- A removable surround for the opening where a wafer loader enters a furnace tube. It faces a clean room and is wiped with alcohol.
- Datum: the tube's axis, at the front of the cabinet's face wall.
- The wall has an opening 290 mm across and four M4 threads, 147 mm to either side and 140 mm above and below the axis.
- A quartz door 240 mm across passes through the opening and must not touch.
- When this is shut, a steel disc 295 mm across stands 20 mm in front of the wall. About 50 m³/h of room air is drawn in behind the disc; the surround should narrow that gap but not touch the disc.
- Room: a cable grommet begins 190 mm to one side, 94 mm below the axis. The next opening is 419 mm higher.
- No load but handling. 80 a year.

Against the bare wall, the steel disc would overlap the opening by only 2.5 mm and stand 20 mm off it. This plate brings the edge inward and forward. When centred on the axis, its 270 mm hole gives 12.5 mm of overlap, yet clears the quartz door by 15 mm all round.

It is a shallow tray, 12 mm deep, so its face stands 8 mm behind the disc. The air then enters through π × 270 × 8 mm = 6,800 mm², at about 2 m/s, which helps to hold spent gas back.

The tray is laser cut from 1.5 mm 304 and folded on four sides. The flanges set the distance from the wall, stiffen the thin face and turn its outer edges away from the operator. The face is polished for wiping. At 356 × 336 mm it covers the wall's threads and stops 12 mm short of the grommet.

Four round holes of 5.5 mm take shoulder screws. These have 5 mm shoulders, 12 mm long, which end on the wall, so the heads don't clamp the plate and only the holes keep it centred. It can drop by 0.25 mm, which still leaves 12.25 mm of overlap and 14.75 mm to the quartz door. Upright slots 30 mm long would let it drop by 12.5 mm: the overlap with the steel disc would then be nil at the bottom, and the quartz door would clear the hole by only 2.5 mm at the top.

The part in build123d (millimetres):

```python
"""Door plate. The origin is on the tube's axis at the plate's front face, 12 mm in front of the wall; +z points away from the wall, +y up."""

from build123d import *

SKIN = 1.5
CLEAR = {3: 3.4, 4: 4.5, 5: 5.5, 6: 6.6, 8: 9}
PORT_W, PORT_H, PORT_D, PORT_HOLE, PORT_SCREW = 356, 336, 12, 270, (147, 140)
PORT_SHOULDER_D = 5
CUT = Mode.SUBTRACT


def both(half):
    return (-half, half)


def corners(u, v):
    return [(a, b) for a in both(u) for b in both(v)]


def bosses(d, axis, span, spots=((0, 0),), mode=Mode.ADD):
    """Cylinders along "x", "y" or "z" over span; spots are the other two coordinates, in the order x, y, z."""
    k, turn = "xyz".index(axis), {"x": (0, 90, 0), "y": (90, 0, 0), "z": (0, 0, 0)}[axis]
    with Locations(*[(*spot[:k], sum(span) / 2, *spot[k:]) for spot in spots]):
        Cylinder(d / 2, abs(span[1] - span[0]), rotation=turn, mode=mode)


def holes(d, axis, span, spots=((0, 0),)):
    bosses(d, axis, span, spots, CUT)


def folded(line, t, plane, span, inside=None):
    """Sheet whose one face follows line on plane, the metal to its left, bent at an inside radius of one thickness unless given."""
    inside = inside or t
    points = [Vector(p) for p in line]
    lefts = [(b - a).normalized().rotate(Axis.Z, 90) for a, b in zip(points, points[1:])]
    inner = [p + (m + n) * (t / (1 + m.dot(n))) for p, m, n in zip(points, [lefts[0], *lefts], [*lefts, lefts[-1]])]
    heels = [(p, q) if m.cross(n).Z > 0 else (q, p) for p, q, m, n in zip(points[1:], inner[1:], lefts, lefts[1:])]  # outside and inside of each bend
    with BuildSketch(plane.offset(span[0])) as section:
        Polygon(*points, *inner[::-1], align=None)
        for bends, radius in zip(zip(*heels), (inside + t, inside)):
            fillet([v for v in section.vertices() if any((Vector(v) - p).length < 0.01 for p in bends)], radius)
    extrude(section.sketch, span[1] - span[0], dir=plane.z_dir)


def tray(w, h, depth, t, inside=None):
    """A panel about the origin, its face on z = 0, with four flanges folded to -z and relieved corners."""
    relief = inside + t + 0.25 if inside else 2.5 * t
    for plane, across, along in ((Plane.XZ, w, h), (Plane.YZ, h, w)):
        folded([(across / 2, -depth), (across / 2, 0), (-across / 2, 0), (-across / 2, -depth)], t, plane, both(along / 2 - relief), inside)


with BuildPart() as plate:
    tray(PORT_W, PORT_H, PORT_D, SKIN)
    holes(PORT_HOLE, "z", (-SKIN, 0))
    holes(CLEAR[PORT_SHOULDER_D], "z", (-SKIN, 0), corners(*PORT_SCREW))  # round, as they alone keep the plate centred

result = plate.part
```
